Please design the rotor plate that carries four swinging blades at 2,400 rpm, in either direction.

All positions are from the spindle's axis. The hub offers a pilot 15.8 mm across and 2 mm long, a flat face 48 mm across, and four M5 threads on a 35 mm circle. The blades hang below on M5 pivots, equally spaced at 106 mm radius. The pivot nuts, 8 mm across flats, bear on top. Each blade is 22 mm wide, reaches out to 150 mm, and must be able to fold back underneath when it meets a stone.

A running blade pulls outward with 77 N. The motor must brake everything within two seconds, so spare it needless mass. Wet grass and grit hit the plate all day. 1,500 a year.

Stones strike this plate, so I choose mild steel, 2 mm thick to match the hub's pilot. It is a flat profile with holes: a laser cuts it in one step, and 12 µm of zinc protects it.

The disc is 238 mm across. That leaves 13 mm of metal outside each pivot's centre, while the blades still reach 31 mm past the edge. A pull of 77 N on a 5 mm screw presses the 2 mm plate with about 8 MPa.

Four round windows of 52 mm, midway between the pivots, remove 133 g and leave about 0.56 kg. Between neighbouring windows 44 mm of plate remains to carry each pivot, and 25 mm remains outside them at the rim.

The centre hole is 16.1 mm, an easy fit on the pilot. The screw and pivot holes are all 5.5 mm.

The part in CadQuery (millimetres):

```python
"""Cutter disc."""

import cadquery as cq

CLEAR = {2.9: 3.4, 3: 3.4, 3.5: 4, 4: 4.5, 4.2: 4.8, 5: 5.5, 6: 6.6}
DISC_T = 2
DISC_R = 119
DISC_PILOT_D = 16
DISC_PCD = 35
DISC_WINDOWS = (68, 52)
BLADES, PIVOT_R = 4, 106

result = (
    cq.Workplane("XY")
    .circle(DISC_R)
    .circle((DISC_PILOT_D + 0.1) / 2)
    .extrude(DISC_T)
    .faces(">Z")
    .workplane()
    .polarArray(DISC_WINDOWS[0], 180 / BLADES, 360, BLADES)
    .hole(DISC_WINDOWS[1])
    .faces(">Z")
    .workplane()
    .polarArray(DISC_PCD / 2, 45, 360, 4)
    .hole(CLEAR[5])
    .faces(">Z")
    .workplane()
    .polarArray(PIVOT_R, 0, 360, BLADES)
    .hole(CLEAR[5])
)
```
